- Holds a battery isolator behind a vehicle's front wall, so that its handle can be pulled from outside.
- Datum: the centre of the wall's opening, 54 wide and 80 high; depth from the wall's inner face.
- The isolator's back must sit at a depth of 45. Its base is 40 wide and 72 high, with M5 threads 30 above and 30 below the centre, screwed from behind.
- Four terminals, 14 in diameter, stick out of its back, 9 to each side and 11 up and down. They carry the battery's current and must not touch the bracket.
- The wall takes four M4 countersunk screws from outside, 54 to each side and 20 up and down. Nobody can hold a nut behind it.
- Load: a firm pull or push by hand on the handle.
- 40 a year.

A pull on the handle drives the bracket against the wall, so a hat shape suits it: the two flanges bear on the wall and the wall's screws are hardly loaded. Only a push loads them.

It is folded from one strip of 3 mm S235, 72 mm high, with four bends. The back lies 45 mm deep. The side walls are 70 mm apart inside, which leaves 15 mm on each side of the isolator's base. The flanges reach 63 mm from the centre, 9 mm past the wall's screws.

A 38 x 42 window in the back clears the terminals by 3 mm all round. Two 5.5 mm holes above and below it take the isolator's screws.

The flanges have 5.4 mm holes for pressed-in M4 nuts, so the bracket is screwed on from outside alone.

The part in build123d (millimetres):

```python
"""Isolator bracket, drawn where it sits in the vehicle.

The origin is on the floor under the vehicle's middle; the front is at -x and z points up.
The centre of the wall's opening, on the wall's inner face, is at (-645, -56, 352), and depth runs toward +x.
"""

import math
from build123d import *

HALF_L = 650
SKIN = 2
ISOLATOR_Y = -56
ISOLATOR_Z = 352
ISOLATOR_W = 54
ISOLATOR_BACK = -600
WALL = 3
OUT_L = HALF_L - SKIN
IN_L = OUT_L - WALL
CLEAR = {3: 3.4, 4: 4.5, 5: 5.5, 6: 6.6, 8: 9, 10: 11, 12: 13.5}
CLINCH_HOLE = {4: 5.4, 5: 6.4}
UP = (0, 0, 1)
DOWN = (0, 0, -1)
FRONT = (-1, 0, 0)
REAR = (1, 0, 0)
HERE = Location()
CUT = Mode.SUBTRACT


def at(point, way=UP):
    """A place whose z points along way; on a wall its y points up."""
    across = Vector(UP).cross(Vector(way))
    return Location(Plane(point, x_dir=across if across.length > 1e-6 else REAR, z_dir=way))


def within(parents, places, lift=0):
    return [parent * place * Pos(0, 0, lift) for parent in parents for place in places]


def grid(w, h, z=0, way=UP):
    return [at((x, y, z), way) for x in sorted({-w / 2, w / 2}) for y in sorted({-h / 2, h / 2})]


def on_front(points, x=HALF_L):
    return [at((-x, y, z), FRONT) for y, z in points]


ISOLATOR, = on_front([(ISOLATOR_Y, ISOLATOR_Z)], -ISOLATOR_BACK)
ISOLATOR_HOLES = grid(0, 60, 0, DOWN)
ISOLATOR_BRACKET_SCREWS = within([ISOLATOR], grid(108, 40, OUT_L + ISOLATOR_BACK))


def pads(places, w, h, z0, z1, mode=Mode.ADD, r=0):
    """A rectangle of w x h at each place, from z0 to z1 along the place's z."""
    with BuildSketch(*[Plane(place).offset(z0) for place in places], mode=Mode.PRIVATE) as outline:
        RectangleRounded(w, h, r) if r else Rectangle(w, h)
    extrude(outline.sketch, z1 - z0, mode=mode)


def rods(places, d, z0, z1, mode=Mode.ADD):
    with Locations(*within([HERE], places, z0)):
        Cylinder(d / 2, z1 - z0, align=(Align.CENTER, Align.CENTER, Align.MIN), mode=mode)


def holes(places, d, depth):
    rods(places, d, -depth, 0, CUT)


def folded(walls, out, t, r=None, seam=0):
    """Sheet metal from the sharp-cornered outlines of its walls on one face of the sheet; out points off that face of the first wall.

    Each wall is bent, with inside radius r, from the first earlier wall that shares an edge with it. Other shared edges stay open as corner seams,
    free edges are set back by seam, and a bend that ends within an edge gets a relief.
    """
    r = r or t
    walls = [[Vector(p) for p in wall] for wall in walls]
    sides = lambda wall: list(zip(wall, wall[1:] + wall[:1]))
    same = lambda e, f: (e[0] - f[1]).length + (e[1] - f[0]).length < 1e-6
    normal = lambda wall: sum((a.cross(b) for a, b in sides(wall)), Vector()).normalized()
    if normal(walls[0]).dot(Vector(out)) < 0:
        walls[0].reverse()
    parent = {}
    for k, wall in list(enumerate(walls))[1:]:
        parent[k] = next(j for j in range(k) if any(same(e, f) or same(e[::-1], f) for e in sides(wall) for f in sides(walls[j])))
        if not any(same(e, f) for e in sides(wall) for f in sides(walls[parent[k]])):
            wall.reverse()
    normals = [normal(wall) for wall in walls]

    def edge_of(k, edge):
        """Direction, inward direction, set-back, and the wall that is bent from this edge with the bend's angle."""
        way = (edge[1] - edge[0]).normalized()
        inward = normals[k].cross(way)
        for j, other in enumerate(walls):
            if any(same(edge, f) for f in sides(other)):
                angle = math.atan2(normals[k].cross(normals[j]).dot(way), normals[k].dot(normals[j]))
                if parent.get(k) == j or parent.get(j) == k:
                    return way, inward, (r + t * (angle > 0)) * abs(math.tan(angle / 2)), (j, angle)
                return way, inward, t * abs(math.tan(angle / 2)) + 0.2, None
        return way, inward, seam, None

    solids, tangents = [], {}
    for k, wall in enumerate(walls):
        edges, corners = [edge_of(k, edge) for edge in sides(wall)], []
        for p, (u, m, a, bent), (_, n, b, _) in zip(wall, edges[-1:] + edges, edges):
            c = m.dot(n)
            if c < 0.9999:
                corners.append([p + (m * (a - b * c) + n * (b - a * c)) / (1 - c * c)])
            else:
                first, last, deep = p - u * t * (not bent), p + u * t * bool(bent), m * (max(a, b) + t)
                corners.append([first + m * a, first + deep, last + deep, last + m * b])
        solids.append(Solid.extrude(Face(Wire.make_polygon([p for corner in corners for p in corner])), -normals[k] * t))
        for i, (way, _, _, bent) in enumerate(edges):
            if bent:
                key = tuple(round(v, 3) for v in wall[i] + wall[(i + 1) % len(wall)])
                tangents.setdefault(key, []).append((k, way, bent[1], corners[i][-1], corners[(i + 1) % len(wall)][0]))
    for (k, way, angle, a, b), (_, _, _, c, d) in tangents.values():
        a, b, n = a + way * max((d - a).dot(way), 0), b + way * min((c - b).dot(way), 0), normals[k]
        axis = Axis(a - n * (r + t) if angle > 0 else a + n * r, way if angle > 0 else -way)
        solids.append(Solid.revolve(Face(Wire.make_polygon([a, b, b - n * t, a - n * t])), abs(math.degrees(angle)), axis))
    add(solids[0].fuse(*solids[1:]).clean() if solids[1:] else solids[0])


def strip(path, place, half, t, out, r=None):
    """Sheet of one width, bent along a path of (y, z) points in a place's coordinates; its x runs along the bends."""
    point = lambda x, p: (place * Pos(x, *p)).position
    folded([[point(-half, a), point(half, a), point(half, b), point(-half, b)] for a, b in zip(path, path[1:])], out, t, r)


def hat(place, half, span, depth, flange, out):
    """A hat bracket: its back lies behind the place, its flanges stand depth in front; span is inside its walls."""
    near, far = span / 2, span / 2 + flange
    strip([(-far, depth), (-near, depth), (-near, 0), (near, 0), (near, depth), (far, depth)], place, half, WALL, out)


with BuildPart() as bracket:
    hat(ISOLATOR * Rot(0, 0, 90), 36, ISOLATOR_W + 16, IN_L + ISOLATOR_BACK, 28, FRONT)
    pads([ISOLATOR], 38, 42, -WALL, 0, CUT, 4)
    holes(within([ISOLATOR], ISOLATOR_HOLES, WALL), CLEAR[5], WALL)
    holes(ISOLATOR_BRACKET_SCREWS, CLINCH_HOLE[4], 2 * WALL)

result = bracket.part
```
